An automatic truck's operator controls sit on a sloping face of its plastic hood. This panel carries them. The datum is the middle of the face's upper edge; positions are sideways, then down the slope.

1. Places for six 22 mm controls, one of them spare, at (±276, 52), (±277, 124) and (±198, 52). Holes are 22.5 mm with the key notch of IEC 60947-5-1. The hood has 42 mm holes behind them.
2. The pair at 124 are emergency stops and get struck by hand.
3. A screen, centred at (0, 106), needs an opening of 228 × 162 mm and four M4 studs on 250 × 120. Its bezel is 272 × 193.
4. The face is 232 mm deep in the middle and 170 at 340 mm out, with rounded edges.
5. Over 700 mm, the hood grows about 1.4 mm more than steel between 10 and 40 °C.
6. 300 a year.

The hood's plastic shouldn't be clamped by the controls, which is why its holes are 42 mm wide. The ring nuts then bear on this panel alone, so it has to be stiff while thin. I chose 1.5 mm DC01 sheet, laser-cut and painted. Around a struck stop button, only a narrow ring of steel spans the hood's hole, and the hood backs the rest.

The panel is one flat piece, about 704 × 211 mm. Its lower edge is an arc that follows the face's front, with corners rounded at 90 mm. Each control hole has a notch 3.2 mm wide that keeps the control from turning.

It is stuck on with foam tape 0.8 mm thick. Screws along its ends would hold the hood at fixed points and buckle it on a hot day; the tape shears instead.

CAD program (CadQuery, mm):

```python
"""Console panel. y runs up the slope from the middle of the face's upper edge, so places down it are negative; the back, which takes the tape, is at z = 0."""

import cadquery as cq


def corners(a, b, at=(0, 0)):
    return [(at[0] + i * a / 2, at[1] + j * b / 2) for i in (1, -1) for j in (1, -1)]


def moved(points, at):
    return [(x + at[0], y + at[1]) for x, y in points]


CLEAR = {3: 3.4, 4: 4.5, 5: 5.5, 6: 6.6, 8: 9, 10: 11, 12: 13}  # clearance holes
PANEL_T, PANEL_TOP, PANEL_SIDE, PANEL_CORNER, PANEL_LOW = 1.5, (340, -6), (352, -55), (300, -150), -217
SCREEN_AT = (0, -106)
SCREEN_CUT = (228, 162)
SCREEN_STUDS = corners(250, 120)
SELECTORS, STOP_BUTTONS, RESET = [(276, -52), (-276, -52)], [(277, -124), (-277, -124)], (-198, -52)
CONTROLS = [*SELECTORS, *STOP_BUTTONS, RESET]
BUTTON_HOLE = 22.5
SPARE = -RESET[0], RESET[1]  # a sixth hole, closed by a plug
CONTROL_HOLES = [*CONTROLS, SPARE]
KEY_NOTCH = (3.2, 24.1)  # against turning, IEC 60947-5-1


def button_holes(panel, points):
    notch = KEY_NOTCH[1] - BUTTON_HOLE / 2
    return (
        panel.pushPoints(points)
        .circle(BUTTON_HOLE / 2)
        .cutBlind(PANEL_T)
        .pushPoints(moved(points, (0, notch / 2)))
        .rect(KEY_NOTCH[0], notch)
        .cutBlind(PANEL_T)
    )


def panel_blank():
    """The console panel's outline, with the openings for the screen and its studs."""
    right = [(-x, y) for x, y in (PANEL_TOP, PANEL_SIDE, PANEL_CORNER)]
    screen = (
        cq.Workplane("XY", origin=(*SCREEN_AT, 0))
        .rect(*SCREEN_CUT)
        .extrude(PANEL_T)
        .edges("|Z")
        .fillet(6)
    )
    return (
        cq.Workplane("XY")
        .moveTo(*PANEL_TOP)
        .threePointArc(PANEL_SIDE, PANEL_CORNER)
        .threePointArc((0, PANEL_LOW), right[2])
        .threePointArc(right[1], right[0])
        .close()
        .extrude(PANEL_T)
        .edges("|Z")
        .edges("<Y")
        .fillet(90)
        .cut(screen)
        .pushPoints(moved(SCREEN_STUDS, SCREEN_AT))
        .circle(CLEAR[4] / 2)
        .cutBlind(PANEL_T)
    )


result = button_holes(panel_blank(), CONTROL_HOLES)
```
